Users turn this small valve with a hexagon key to set how fast trapped air leaves the end of an air cylinder, from shut to at least 2 mm² in about three turns, at up to 1.5 MPa. Measured down from the inner face of the retaining ring that keeps it in, it works in a 7 mm bore to 5.2 mm, an M4 x 0.5 thread from there to 11.6 mm, and a sharp-edged 2 mm hole at 12.4 mm; a 5.2 x 1 O-ring seals it in the 7 mm bore. The air comes in from the side, through a 1.6 mm hole into the thread, centred at 10.7 mm. The ring leaves a 3.6 mm round opening, the cover's surface is 1.7 mm above the ring's inner face and nothing may stand out of it, and the yearly need is 10,000.

Cone, thread and seal groove must share one axis, so the needle is turned from 11SMnPb30 bar in one chucking. The socket is broached and the part nickel plated.

The cone tapers from 2.6 to 1 mm over 2.4 mm. It closes the 2 mm hole when the head is 1.5 mm below the ring. Three turns bring the head up to the ring and the 1 mm tip level with the seat, which opens π/4 × (2² − 1²) = 2.4 mm².

The 6.9 mm head cannot pass the ring, so air cannot blow the needle out: 1.5 MPa on the 7 mm bore pushes with 58 N. A 3.4 mm nose rises 1.2 mm through the ring's opening, stays below the surface and holds the mouth of the 2 mm socket. The O-ring groove has a 5.4 mm root, which squeezes the 1 mm cord by 20%. At full opening 4.2 mm of thread still holds, just over one diameter. The needle's thread then ends 0.5 mm above the side hole and leaves it clear.

The model, in build123d:

```python
"""Cushion needle, nose up: z = 0 is the top of its head, which meets the ring's inner face when fully open.

Sizes ending in _H are heights from the air cylinder's axis, where the ring's inner face is at 23.9.
"""

from build123d import *

EDGE = 0.3  # small chamfers
KEY_PLAY = 0.05  # of a hexagon key in its socket
NEEDLE_BORE = 7
NEEDLE_SEAT_H = 11.5
NEEDLE_THREAD = 4
ORIFICE_D = 2
CIRCLIP_T = 0.8
CIRCLIP_TOP_H = 24.7
NEEDLE_NOSE_D, NEEDLE_NOSE_L, NEEDLE_KEY = 3.4, 1.2, 2  # the nose rises between the ring's lugs
NEEDLE_KEY_DEPTH, NEEDLE_KEY_DRILL = 2.2, 2.8
NEEDLE_HEAD_D, NEEDLE_HEAD_L = 6.9, 3.2  # fully open, the head meets the ring's back and both lugs
NEEDLE_ROOT_D = 5.4
NEEDLE_GROOVE_W = 1.4
NEEDLE_RELIEF_D, NEEDLE_RELIEF_W, NEEDLE_THREAD_END = 3.3, 1.2, 9.4
NEEDLE_STEM_D, NEEDLE_TIP_D, NEEDLE_CONE_L = 2.6, 1, 2.4
NEEDLE_TRAVEL = 1.5
NEEDLE_SHUT_H = CIRCLIP_TOP_H - CIRCLIP_T - NEEDLE_TRAVEL
NEEDLE_L = NEEDLE_SHUT_H - NEEDLE_SEAT_H + NEEDLE_CONE_L * (ORIFICE_D - NEEDLE_TIP_D) / (NEEDLE_STEM_D - NEEDLE_TIP_D)


def half_section(*points):
    """Half of a round piece's section, from (diameter, z) corners."""
    with BuildSketch(Plane.XZ) as section:
        with BuildLine():
            Polyline([(d / 2, z) for d, z in points], close=True)
        make_face()
    return section.sketch


def disc(d, start, end, mode=Mode.ADD):
    """A round step on the z axis of the piece in hand."""
    revolve(half_section((0, start), (d, start), (d, end), (0, end)), Axis.Z, mode=mode)


def bore(d, start, end):
    disc(d, start, end, Mode.SUBTRACT)


def groove(root_d, outer_d, start, width):
    revolve(half_section((root_d, start), (outer_d, start), (outer_d, start + width), (root_d, start + width)), Axis.Z, mode=Mode.SUBTRACT)


def rims(builder, d, *levels, axis=Axis.Z):
    """The round edges of diameter d at these levels along an axis."""
    return [edge for edge in builder.edges().filter_by(GeomType.CIRCLE)
            if abs(2 * edge.radius - d) < 1e-3 and any(abs(edge.arc_center.dot(axis.direction) - level) < 1e-3 for level in levels)]


def hexagon(across_flats, z):
    with BuildSketch(Plane.XY.offset(z)) as outline:
        RegularPolygon(across_flats / 2, 6, major_radius=False)
    return outline.sketch


with BuildPart() as needle:
    disc(NEEDLE_NOSE_D, 0, NEEDLE_NOSE_L)
    disc(NEEDLE_HEAD_D, -NEEDLE_HEAD_L, 0)
    disc(NEEDLE_THREAD, -NEEDLE_THREAD_END, -NEEDLE_HEAD_L)
    chamfer(rims(needle, NEEDLE_THREAD, -NEEDLE_THREAD_END) + rims(needle, NEEDLE_HEAD_D, -NEEDLE_HEAD_L) + rims(needle, NEEDLE_NOSE_D, NEEDLE_NOSE_L), EDGE)
    revolve(half_section((0, -NEEDLE_L), (NEEDLE_TIP_D, -NEEDLE_L), (NEEDLE_STEM_D, NEEDLE_CONE_L - NEEDLE_L),
                         (NEEDLE_STEM_D, -NEEDLE_THREAD_END), (0, -NEEDLE_THREAD_END)), Axis.Z)
    groove(NEEDLE_ROOT_D, NEEDLE_BORE, -(NEEDLE_HEAD_L + NEEDLE_GROOVE_W) / 2, NEEDLE_GROOVE_W)
    groove(NEEDLE_RELIEF_D, NEEDLE_BORE, -NEEDLE_HEAD_L - NEEDLE_RELIEF_W, NEEDLE_RELIEF_W)
    bore(NEEDLE_KEY, NEEDLE_NOSE_L - NEEDLE_KEY_DRILL, NEEDLE_NOSE_L)
    extrude(hexagon(NEEDLE_KEY + KEY_PLAY, NEEDLE_NOSE_L), -NEEDLE_KEY_DEPTH, mode=Mode.SUBTRACT)

result = needle.part
```
